- Seats a rack and a guide rail on the front of a gantry's welded bridge beam. Three in a row make up a 2880 mm run.
- Datum: the rack's pitch line, teeth down; heights are measured out from the beam's face.
- Rack: three lengths of 960 mm, 24 mm thick, its back 22 mm above the datum. M6 screws every 125 mm and one 8 mm pin a length, all 14 mm above the datum.
- Rail: 28 mm wide, centre 59 mm above the datum, M8 screws every 80 mm.
- The rack seats 30 mm out. The rail seats 16 mm out, level with a second rail lower down.
- Load: the pinion pushes 3.2 kN along the rack and 1.2 kN upward; in normal running the rail is pulled outward with up to about 3.5 kN.
- Our mill takes 1300 mm at a time.
- 180 a year.

One pad carries both rack and rail, so their distance comes from one machining and not from two welds. It is S235 bar, welded on with 5 mm of stock, then milled and ground on the beam. Finishing it beforehand would be wasted, since welding bends the beam.

The section is stepped. The rack's seat lies 30 mm out, the rail's 16 mm. The rack's back rests against a shoulder 5 mm above its seat, which takes the pinion's 1.2 kN upward push so that the M6 screws needn't. A 4 mm shoulder locates the rail's lower edge.

Each pad is 958 mm long on a 960 pitch. That fits the mill and leaves 2 mm between neighbours. It has twelve M8 and eight M6 threads. The pin hole, 125 mm from the pad's middle and halfway between two rack screws, is blind and 7 mm deep, so the pressed pin has a step to stop on.

CAD program (build123d, mm):

```python
"""Y rack pad."""

from types import SimpleNamespace as Sizes
from build123d import *

PITCH = {4: 0.7, 5: 0.8, 6: 1, 8: 1.25, 10: 1.5, 12: 1.75, 16: 2}
CORE = {4: 3.3, 5: 4.2, 6: 5, 8: 6.8, 10: 8.5, 12: 10.2, 16: 14}
LEAD_IN = 0.5
PRESS = -0.03
REAMING, UNDER_REAMER = 0.2, 0.5  # the drill is so much smaller than the reamer, and goes so much deeper


def grid(x, y, about=(0, 0)):
    """The four corners of a rectangle x by y."""
    return [(about[0] + i * x / 2, about[1] + j * y / 2) for i, j in ((-1, -1), (1, -1), (1, 1), (-1, 1))]


def row(pitch, count, about=0):
    return [about + pitch * (k - (count - 1) / 2) for k in range(count)]


RAIL_30 = Sizes(w=28, h=26, screw=8, pitch=80, sink=(14, 12), corner=1, kg_m=4.5,  # ISO 12090 size 30, high square block
                block=(60, 97, 45), body=70, clear=6, holes=grid(40, 40), thread=10, grams=880)
RACK_BACK = 22
RACK_SCREW = 14
RACK_HOLE_PITCH = 125
RACK_DOWEL_D = 8
RACK_DOWEL_DEPTH = 7
LENGTHS, PAD_GAP = 3, 2  # of pad and of rack along a beam; no mill here takes a pad in one length


def run_sizes(length, count, pitch, dowel=0, lengths=LENGTHS):
    """A rail or rack over its pads: the screws and the dowel on one pad, and all of them along the run."""
    middles, screws = row(length, lengths), row(pitch, count)
    return Sizes(length=length * lengths, pad=length - PAD_GAP, middles=middles, screws=screws, dowel=dowel,
                 holes=[m + s for m in middles for s in screws], dowels=[m + dowel for m in middles])


RAIL_RUN = run_sizes(960, 12, RAIL_30.pitch)
Y_RACK_RUN = run_sizes(960, 8, RACK_HOLE_PITCH)
Y_RAILS_AT, Y_RACK_AT = (-80, 80), 21  # above the bridge's centre
RAIL_SEAT = 16
RACK_SEAT = 30
RAIL_SHOULDER = 20
RACK_SHOULDER = 35
SEAT_THREAD = 13
UPPER_RAIL_AT = Y_RAILS_AT[1] - Y_RACK_AT
X_RACK_PAD = [(-1, RACK_BACK, RACK_SEAT), (RACK_BACK, 29, RACK_SHOULDER)]  # about the pitch line
Y_RACK_PAD = [X_RACK_PAD[0], (RACK_BACK, 27, RACK_SHOULDER), (27, UPPER_RAIL_AT - RAIL_30.w / 2, RAIL_SHOULDER),
              (UPPER_RAIL_AT - RAIL_30.w / 2, UPPER_RAIL_AT + 15, RAIL_SEAT)]  # it carries the upper rail too
DOWN = (Align.CENTER, Align.CENTER, Align.MAX)


def level(z, points):
    return Locations(*[(x, y, z) for x, y in points])


def tapped(size, depth=None):
    Hole(size / 2, depth)
    if depth:
        Hole(CORE[size] / 2, depth + 3 * PITCH[size])


def reamed(d, depth=None):
    Hole(d / 2, depth)
    Cone(d / 2, d / 2 + LEAD_IN, LEAD_IN, align=DOWN, mode=Mode.SUBTRACT)


def dowel_hole(d, depth):
    """Blind: the dowel is pressed down onto the step that the reamer leaves."""
    reamed(d + PRESS, depth)
    Hole((d - REAMING) / 2, depth + UNDER_REAMER)


steps = Y_RACK_PAD
length = Y_RACK_RUN.pad
rail_at = UPPER_RAIL_AT
rack = Y_RACK_RUN

with BuildPart() as pad:
    with BuildSketch(Plane.XZ):
        Polygon((steps[0][0], 0), (steps[-1][1], 0), *[(x, h) for a, b, h in steps[::-1] for x in (b, a)], align=None)
    extrude(amount=length / 2, both=True)
    if rail_at is not None:
        with level(RAIL_SEAT, [(rail_at, y) for y in RAIL_RUN.screws]):
            tapped(8, SEAT_THREAD)  # after welding; the dimple that the drill leaves in the tube is left out
    if rack:
        with level(RACK_SEAT, [(RACK_SCREW, y) for y in rack.screws]):
            tapped(6, SEAT_THREAD)
        with level(RACK_SEAT, [(RACK_SCREW, rack.dowel)]):
            dowel_hole(RACK_DOWEL_D, RACK_DOWEL_DEPTH)

result = pad.part
```
